- First gear on four small brushed motors in a robot cleaner, two driving wheels and two driving brushes. One part must serve all: 240,000 a year.
- Shaft: 2.0 mm, with a straight knurl 2.05 across and 3 mm long. No flat or key.
- Driven gears: module 0.5, 20° pressure angle, profile shift -0.35. Wheels: 30 teeth at 10.0 mm centres, 3.5 mm face. Brushes: 58 teeth at 17.0 mm centres, 3.0 mm face. Both are plastic.
- It is on the shaft before the motor is mounted, and must pass a 6.6 mm hole.
- Peak torque about 10 mN·m at the wheels, 4 mN·m at the brushes; up to 6,500 rpm, both directions, greased.

The centre distances settle the count: 10.0 mm with 30 teeth of module 0.5 leaves 10 teeth, and 17.0 mm with 58 gives 10 again. With so few teeth I shift the profile out by 0.35 module, which thickens the roots and matches the -0.35 of the driven gears. The tips then measure 6.35 mm and pass the 6.6 mm hole.

The load is small, 10 mN·m / 2.5 mm = 4 N. What matters is the grip on a round shaft. Plastic would creep under a permanent press fit, so I use free-cutting brass, turned and reamed from bar and then hobbed. The plain 2.0 mm bore bites on the 2.05 knurl, with 1.05 mm of metal left under the roots. A length of 4 mm covers both face widths with some error in pressing depth.

The part in FreeCAD (millimetres):

```python
"""Pinion."""

import math
import FreeCAD as App
import Part
from FreeCAD import Vector

PINION_M, PINION_Z, PINION_L, SHIFT, BACKLASH = 0.5, 10, 4.0, 0.35, 0.09


def polar(r, angle):
    return Vector(r * math.cos(math.radians(angle)), r * math.sin(math.radians(angle)), 0)


def tip_radius(module, teeth, shift):
    return module * (teeth / 2 + 1 + shift)


def teeth(module, count, shift):
    """The outline of an involute spur gear of 20 degrees with fully rounded roots, and a tooth on +x."""
    pitch, pressure = module * count / 2, math.radians(20)
    base, root, tip = pitch * math.cos(pressure), pitch - module * (1.25 - shift), tip_radius(module, count, shift)

    def unwound(r):
        a = math.acos(min(base / r, 1))
        return math.tan(a) - a

    def half(r):
        return math.degrees((math.pi / 2 + 2 * shift * math.tan(pressure) - BACKLASH) / count + unwound(pitch) - unwound(r))

    heel = root + 0.3 * module
    foot, edges = base if base > heel + 0.1 else heel, []
    flank = (foot, (foot + tip) / 2, tip)
    for k in range(count):
        at, following = 360 * k / count, 360 * (k + 1) / count
        rising = [polar(r, at - half(r)) for r in flank]
        falling = [polar(r, at + half(r)) for r in reversed(flank)]
        heel_start, heel_end = polar(heel, at - half(foot)), polar(heel, at + half(foot))
        if foot > heel:
            edges.append(Part.LineSegment(heel_start, rising[0]).toShape())
        edges.append(Part.Arc(*rising).toShape())
        edges.append(Part.LineSegment(rising[-1], falling[0]).toShape())
        edges.append(Part.Arc(*falling).toShape())
        if foot > heel:
            edges.append(Part.LineSegment(falling[-1], heel_end).toShape())
        edges.append(Part.Arc(heel_end, polar(root, (at + following) / 2), polar(heel, following - half(foot))).toShape())
    return Part.Face(Part.Wire(edges))


shaft_d = 2.0

part = teeth(PINION_M, PINION_Z, SHIFT).extrude(Vector(0, 0, PINION_L))
part = part.cut(Part.makeCylinder(shaft_d / 2, PINION_L))

result = part
Part.show(result)
```
